- Carries a short cross shaft in a robot's wrist: a bevel gear at its inner end, a belt pulley at its outer end.
- Datum: the seat face on the aluminium wrist body, outward positive.
- Body: 44 mm bore, 66.5 mm deep. Two such bores lie 55 mm apart, each with its own cartridge.
- Two M4 threads per bore, on a 55 mm circle, square to the line between the bores.
- Shaft: 10 mm, in two ball bearings 10 x 26 x 8.
- Bevel gear: 43 mm across, its back at −47. It must go in together with the shaft.
- Pulley: starts at +6 on one shaft, at +22.5 on the other.
- Load: up to 350 N across the shaft at −62, plus the belt's pull.
- Runs in grease. 400 a year.

The bearings should stand far apart, because the gear overhangs. One sits at each end of the sleeve, with centres 41 mm apart. The 350 N then puts 350 × 61 / 41 = 520 N on the inner bearing.

The sleeve is turned from C45. Steel expands like the bearings, so their bonded seats keep their fit when the wrist warms up. Its outside is 43.96 mm. As the gear is narrower than the bore, shaft, gear and cartridge slide in as one unit.

The flange is 66 mm across, but the neighbour is only 55 mm away. Two flats cut it to 52 mm and leave 3 mm between the cartridges; the screws lie in the long direction. The flange is 3 mm thick, so with low button heads it stays under the pulley at +6.

The part in FreeCAD (millimetres):

```python
"""Pinion cartridge."""

import FreeCAD as App
import Part
from FreeCAD import Vector

CLEARANCE = {3: 3.4, 4: 4.5, 5: 5.5, 6: 6.6, 8: 9, 10: 11, 12: 13.5, 16: 17.5, 20: 22}

BOND = 0.03
SLIP = 0.04
CARTRIDGE_SEAT = -79
CARTRIDGE_BORE = 44
CARTRIDGE_FLANGE = 66
CARTRIDGE_FLATS = 52
CARTRIDGE_BOLTS = 55
MITRE_BACK = 32
CARTRIDGE_END, CARTRIDGE_HEAD = CARTRIDGE_SEAT + MITRE_BACK + 1, 3

body = (CARTRIDGE_BORE - SLIP) / 2
flange = CARTRIDGE_FLANGE / 2
seat = (26 + BOND) / 2
bore = 22 / 2

# Half section as (radius, z), with the end chamfers drawn in
outer = [
    (body - 1, CARTRIDGE_END),
    (body, CARTRIDGE_END + 1),
    (body, 0),
    (flange, 0),
    (flange, CARTRIDGE_HEAD - 0.5),
    (flange - 0.5, CARTRIDGE_HEAD),
]
inner = [
    (seat + 0.5, CARTRIDGE_END),
    (seat, CARTRIDGE_END + 0.5),
    (seat, CARTRIDGE_END + 8),
    (bore, CARTRIDGE_END + 8),
    (bore, CARTRIDGE_HEAD - 8),
    (seat, CARTRIDGE_HEAD - 8),
    (seat, CARTRIDGE_HEAD - 0.5),
    (seat + 0.5, CARTRIDGE_HEAD),
]
points = [Vector(0, r, z) for r, z in outer + inner[::-1]]
profile = Part.Face(Part.makePolygon(points + points[:1]))
cartridge = profile.revolve(Vector(0, 0, 0), Vector(0, 0, 1), 360)

# Flats on the flange
flats = Part.makeBox(80, CARTRIDGE_FLATS, CARTRIDGE_HEAD - CARTRIDGE_END,
                     Vector(-40, -CARTRIDGE_FLATS / 2, CARTRIDGE_END))
cartridge = cartridge.common(flats)

# Clearance holes for the M4 bolts
holes = [Part.makeCylinder(CLEARANCE[4] / 2, CARTRIDGE_HEAD, Vector(x, 0, 0))
         for x in (CARTRIDGE_BOLTS / 2, -CARTRIDGE_BOLTS / 2)]
cartridge = cartridge.cut(holes)

result = cartridge
Part.show(result)
```
